Under the rim of a round turntable deck hangs a wall that ties the ends of the deck's beams together and stiffens the edge. Please design the piece that covers half the circle, 80 a year. Its ends meet those of the second piece on the line midway between the rails.

Datum: the turning axis and the underside of the deck plate, with the rails running along x.
- Deck rim at radius 1,150; pit wall at 1,165.
- At each end of the rail, a trough 150 mm wide, centred on y = 525, passes out through the wall. Its underside is 42 mm down.
- Below it, a beam 100 mm deep ends against the wall's inner face at radius 1,119.
- Upright plates for the lifting points stand on radii at 45° to the rails, so they meet the wall square, and are 160 mm deep there.

A cart wheel brings 7.4 kN down on a rail's end. The pit is damp and dusty.

The wall is a strip of 6 mm S235, laser-cut flat, rolled to a half circle, welded in and painted. Its outside radius is 1,125 mm, so it stays 25 mm inside the deck's rim and 40 mm off the pit wall.

Depth follows from what ends on it. The beams reach 142 mm down and the lifting plates 160 mm. At 185 mm the wall passes both and leaves 25 mm for a weld under the deepest.

The two ends of the trough pass through notches 42 mm deep, cut while the strip is flat. They leave at least 0.5 mm at each side for fitting up.

The notches are the weak places, with 143 mm of depth left. Even if the wall took a whole wheel load there in shear, it would see 7,400 / (143 × 6) = 9 MPa.

CAD program (FreeCAD, mm):

```python
"""Skirt half. Hangs from z = 0, with a notch for each end of a trough."""

from math import asin, cos, degrees, radians, sin
import FreeCAD as App
import Part
from FreeCAD import Vector

DECK_R = 1150
DECK_T = 8
DECK_Z = 650  # top of the deck over the pit floor
UNDER_Z = DECK_Z - DECK_T
SKIRT_R, SKIRT_H, SKIRT_T = 1125, 185, 6
SKIRT_IN = SKIRT_R - SKIRT_T
FIT_UP = 0.5  # gap between pieces that are welded into one another
GAUGE = 1000
RAIL = 50  # square bar
RAIL_Y = (GAUGE + RAIL) / 2
TROUGH_W = 140
TROUGH_T = 5
RAIL_TOP = DECK_Z + TROUGH_T
TROUGH_Z = RAIL_TOP - RAIL - TROUGH_T
TROUGH_HALF = TROUGH_W / 2 + TROUGH_T


def polar(radius, angle, z=0):
    return Vector(radius * cos(radians(angle)), radius * sin(radians(angle)), z)


def profile(points):
    return Part.Face(Part.makePolygon(points + points[:1]))


NOTCH_FROM, NOTCH_TO = degrees(asin((RAIL_Y - TROUGH_HALF - FIT_UP) / SKIRT_R)), degrees(asin((RAIL_Y + TROUGH_HALF + FIT_UP) / SKIRT_IN))
NOTCH_H = UNDER_Z - TROUGH_Z

base = Vector(0, 0, -SKIRT_H)
up = Vector(0, 0, 1)
skirt = Part.makeCylinder(SKIRT_R, SKIRT_H, base, up, 180)
skirt = skirt.cut(Part.makeCylinder(SKIRT_IN, SKIRT_H, base, up, 180))
for start in (NOTCH_FROM, 180 - NOTCH_TO):
    wedge = [
        Vector(0, 0, -NOTCH_H),
        polar(DECK_R, start, -NOTCH_H),
        polar(DECK_R, start + NOTCH_TO - NOTCH_FROM, -NOTCH_H),
    ]
    skirt = skirt.cut(profile(wedge).extrude(Vector(0, 0, 2 * NOTCH_H)))

result = skirt.removeSplitter()
Part.show(result)
```
